- Joins a plastic hand knob to the hollow spindle that moves a microscope stage fore and aft.
- Datum: the knob's lower, open end (z = 0), on the spindle's axis.
- Knob: ABS, 28 mm across and 20.5 mm high, with a through hole of 12.5 mm.
- Spindle: 7.47 mm diameter, from z = 5.5 upward, with a flat 3.4 mm from its axis up to z = 14.5.
- An M3 x 6 set screw bears on the flat at z = 10. Its key passes through a hole in the knob.
- Above, at z = 20.5, a spring washer 8.2 x 14 mm presses with 15 N.
- Torque in use: up to 50 N mm. The knob must come off for service.
- 4,000 a year.

A set screw threaded straight into ABS would strip after a few removals, so the thread sits in metal. The bush is turned from C360 bar, which cuts and taps cleanly, and reamed to 7.5 mm for the spindle.

Its body is 12.58 mm for a 12.5 mm hole, so it presses in with 0.08 mm. Both ends taper to 12 mm to start it straight. A straight knurl, 0.2 mm deep, covers 7 mm above the set screw and keeps the bush from turning in the plastic.

The 2.5 mm wall gives M3 five pitches of thread. The bush runs the knob's full 20.5 mm, so its end face, not the plastic alone, takes the spring washer.

CAD program (FreeCAD, mm):

```python
"""Y bush."""

from math import pi

import FreeCAD as App
import Part
from FreeCAD import Vector

FRONT = Vector(-1, 0, 0)
WAVE = 0.5


def knurl(d, z0, z1, count, depth=0.3):
    """Straight knurl on a band of diameter d."""
    half = pi * d / count * 0.4
    points = [(d / 2 - depth, 0), (d / 2, -half), (d / 2 + 0.2, -half), (d / 2 + 0.2, half), (d / 2, half)]
    corners = [Vector(x, y, z0) for x, y in points]
    groove = Part.Face(Part.makePolygon(corners + corners[:1])).extrude(Vector(0, 0, z1 - z0))
    return [groove.rotated(Vector(0, 0, 0), Vector(0, 0, 1), 360 * k / count) for k in range(count)]


def knob_bush(d, bore, ends, screw):
    z0, z1 = ends
    r_end, r = (d - 0.5) / 2, (d + 0.08) / 2
    sleeve = Part.makeCylinder(r, z1 - z0 - 1, Vector(0, 0, z0 + 0.5)).multiFuse([
        Part.makeCone(r_end, r, 0.5, Vector(0, 0, z0)),
        Part.makeCone(r, r_end, 0.5, Vector(0, 0, z1 - 0.5)),
    ]).removeSplitter()
    sleeve = sleeve.cut(Part.makeCylinder(bore / 2, z1 - z0 + 2, Vector(0, 0, z0 - 1)))

    band = (z0 + 1, screw - 2.5) if screw > sum(ends) / 2 else (screw + 2.5, z1 - 1)
    sleeve = sleeve.cut(knurl(d + 0.08, *band, round(3 * d), 0.2))

    # M3 screw hole, through one wall into the bore
    length = (d - bore) / 2 + 1.6
    return sleeve.cut(Part.makeCylinder(3 / 2, length + 0.5, Vector(d / 2 + 0.5, 0, screw), FRONT))


POST_END = 90.5
SPINDLE_D = 7.5
Y_KNOB_Z = (69.5, POST_END - WAVE)

result = knob_bush(d=12.5, bore=SPINDLE_D, ends=(0, Y_KNOB_Z[1] - Y_KNOB_Z[0]), screw=10)
Part.show(result)
```
